- Closes the rear of a hollow silicone gripper body and joins it to its stem. Datum: the body's rear face, depth measured inward.
- Body: a recess 29.6 mm across and 1 deep, then a lip 2.6 mm thick round a 26 mm mouth. Behind the lip the chamber is 33.4 mm across, widening to 34 at 21.7 mm depth. Its skirt is only 2 mm thick at the lip.
- Inside pressure: -0.8 bar to grip, +0.3 bar to release. The joint must hold both, and the skirt must not collapse.
- In use, the body's front dome rolls inward to 9.7 mm depth near the axis; keep that space open.
- Stem: M6 × 1 stud, 8 mm long, with an airway through it, on a 0.8 mm sealing washer.
- Pull: 4 N. A worn body is changed by hand.
- 600 a year.

The silicone itself can be the seal, so the cap grips the body's lip in a groove. The groove is 2.2 mm wide for a 2.6 mm lip, which squeezes it by 0.4 mm. Its floor is 26.4 mm across, so the 26 mm mouth is slightly stretched. A 29 mm flange, 1 mm thick, fills the recess outside.

Inside, the cap is a cup 15 mm high that follows the chamber's wall with 0.3 mm of clearance. Vacuum pulls the thin skirt onto it instead of folding it. The cup's bore is 28 mm, which leaves the dome room to roll in. The inner rim is rounded to 1 mm and the outer one chamfered, so that neither nicks the silicone. The lip is squeezed against the groove's two outer edges as well, and square ones could nick it as it snaps in, so both are broken by 0.2 mm.

The floor is 7.2 mm thick. That is the stud's 8 mm less the washer, so the airway ends flush and the dome has 2.5 mm to spare.

All of it is round, and is turned from aluminium 6061-T6.

The model, in CadQuery:

```python
"""Four-finger cap."""

import math
import cadquery as cq

M6 = 6
FOUR = dict(rear=18.5, rim=20, rim_z=21.5, dome=9)
FOUR |= dict(wall=3, dome_wall=2, cup_bore=28)
SKIRT_WALL = 1.8  # taken off the body's radius at its rear face; the body flares, so its wall is 2 mm thick at the lip, where the cap backs it
MOUTH_D, LIP_T, LIP_SQUEEZE, LIP_STRETCH = 26, 2.6, 0.4, 0.4
CAP_D, CAP_FLANGE, CAP_FLOOR, CAP_LEAD = 29, 1, 7.2, 0.8
CAP_H, CUP_GAP, CUP_ROUND = 15, 0.3, 1  # the cup backs the body's wall against the vacuum, and its rim has no edge to nick it
GROOVE_BREAK = 0.2  # off the groove's two outer edges, which the lip is squeezed against


def turned(points):
    """Solid of revolution about z from its half section (radius, z)."""
    return cq.Workplane("XZ").polyline(points).close().revolve(360, (0, 0, 0), (0, 1, 0))


def dome_sphere(rim, rim_z, dome, **_):
    """Radius and centre height of the dome between the fingers."""
    radius = (rim**2 + dome**2) / (2 * dome)
    return radius, rim_z + dome - radius


def chamber_wall(size):
    """Foot and top of the chamber's wall, as (radius, z)."""
    radius, centre = dome_sphere(**size)
    wall = size["rim"] - size["wall"]
    return (size["rear"] - SKIRT_WALL, CAP_FLANGE + LIP_T), (wall, centre + math.sqrt((radius - size["dome_wall"]) ** 2 - wall**2))


CAP_GROOVE_D, CAP_GROOVE_END = MOUTH_D + LIP_STRETCH, CAP_FLANGE + LIP_T - LIP_SQUEEZE


def cup_radius(size, z):
    (foot, floor), (wall, eaves) = chamber_wall(size)
    return foot + (wall - foot) * (z - floor) / (eaves - floor) - CUP_GAP


size = FOUR

top, bore = cup_radius(size, CAP_H - CAP_LEAD), size["cup_bore"] / 2
part = turned([(0, 0), (CAP_D / 2, 0), (CAP_D / 2, CAP_FLANGE - GROOVE_BREAK), (CAP_D / 2 - GROOVE_BREAK, CAP_FLANGE), (CAP_GROOVE_D / 2, CAP_FLANGE), (CAP_GROOVE_D / 2, CAP_GROOVE_END),
               (cup_radius(size, CAP_GROOVE_END) - GROOVE_BREAK, CAP_GROOVE_END), (cup_radius(size, CAP_GROOVE_END + GROOVE_BREAK), CAP_GROOVE_END + GROOVE_BREAK),
               (top, CAP_H - CAP_LEAD), (top - CAP_LEAD, CAP_H), (bore, CAP_H), (bore, CAP_FLOOR), (0, CAP_FLOOR)])
part = part.faces(">Z").edges("%CIRCLE").edges(cq.selectors.RadiusNthSelector(0)).fillet(CUP_ROUND)
part = part.faces("<Z").workplane(origin=(0, 0, 0)).hole(M6)

result = part
```
